Background: a drone's small camera tilts in a two-piece housing. This is the rear piece, 5,000 a year. Origin: the middle of the tilt axis, which runs along x; the lens looks along -y.

Requirements:
- Close the front piece at y = 0. That piece is a half barrel, 13.2 mm long and 7 mm in radius, with holes of 1.16 mm, 1.6 mm deep, at (x, z) = (5.45, 3.4) and (-5.45, -3.6).
- Keep the camera module forward. Its back, 8.5 mm square, lies at y = 0.
- Let out a flat cable 6.6 mm wide at the middle of the rear, with room to bend inside. It leaves the module at the middle of its back.
- Close round the servo's output, 3.2 mm across with flats 2.6 mm apart in y, which enters the left end as far as x = -5.8.
- Stay within 8 mm of the axis, so that the housing can turn.
- The front piece carries the pivots, and its closed socket takes most of the servo's torque, 0.02 N m at the peak. This one bears only the module, the cable's pull and the rest of that torque.

With no pivot load to carry, this can be a light moulded cap. I make it in ABS, which glues well to a like front piece, and continue the 7 mm barrel so that the housing turns as one round body.

A pocket 4.2 mm deep gives the cable room to bend. Two ribs across it reach the joint plane and bear on the module's back; the space between them leads to a slot 7.4 mm wide and 1.3 mm high.

Two tapered pins, 1.1 mm at the root and 1.2 mm long, place the halves while the glue sets. A notch in the left end closes round the servo's output with a light grip. Everything draws along y, so the mould needs no slides.

The part in CadQuery (millimetres):

```python
"""Camera back."""

import cadquery as cq

DRAFT = 0.6
BARREL_R = 7
BARREL_W = 13.2
MODULE_W = 8.5
MODULE_T = 4.2
TRUNNION_L = 1.9
HOUSING_PINS, HOUSING_PIN_D = [(5.45, 3.4), (-5.45, -3.6)], 1.1  # x, z
FLEX_W = 6.6  # 21 ways at a pitch of 0.3
SPLINE_D, SPLINE_FLATS, SPLINE_L = 3.2, 2.6, 2.8


def make_spline(x, length, play=0.0):
    plane = cq.Workplane("YZ", origin=(x, 0, 0))
    flats = plane.rect(SPLINE_FLATS + play, 2 * SPLINE_D).extrude(length)
    return plane.circle((SPLINE_D + play) / 2).extrude(length).intersect(flats)


# the drafted block trims the barrel to its width
half_barrel = (
    cq.Workplane("YZ")
    .circle(BARREL_R)
    .extrude(BARREL_W, both=True)
    .intersect(cq.Workplane("ZX").rect(20, BARREL_W).extrude(BARREL_R + 1, taper=1))
)

spline_socket = make_spline(-BARREL_W / 2 - TRUNNION_L, SPLINE_L - 0.1, -0.04)

module_pocket = (
    cq.Workplane("ZX")
    .rect(MODULE_W + 0.24, MODULE_W + 0.24)
    .extrude(MODULE_T, taper=DRAFT)
)

flex_slot = (
    cq.Workplane("ZX", origin=(0, MODULE_T, 0))
    .rect(1.3, FLEX_W + 0.8)
    .extrude(BARREL_R + 1 - MODULE_T, taper=DRAFT)
)

# ribs that hold the module forward
ribs = (
    cq.Workplane("XZ", origin=(0, MODULE_T, 0))
    .pushPoints([(0, -2.4), (0, 2.4)])
    .rect(MODULE_W - 2.4, 1.2)
    .extrude(MODULE_T, taper=DRAFT)
)

pins = (
    cq.Workplane("XZ")
    .pushPoints(HOUSING_PINS)
    .circle(HOUSING_PIN_D / 2)
    .extrude(1.2, taper=3)
)

result = (
    half_barrel
    .cut(module_pocket)
    .cut(flex_slot)
    .cut(spline_socket)
    .union(ribs)
    .union(pins)
)
```
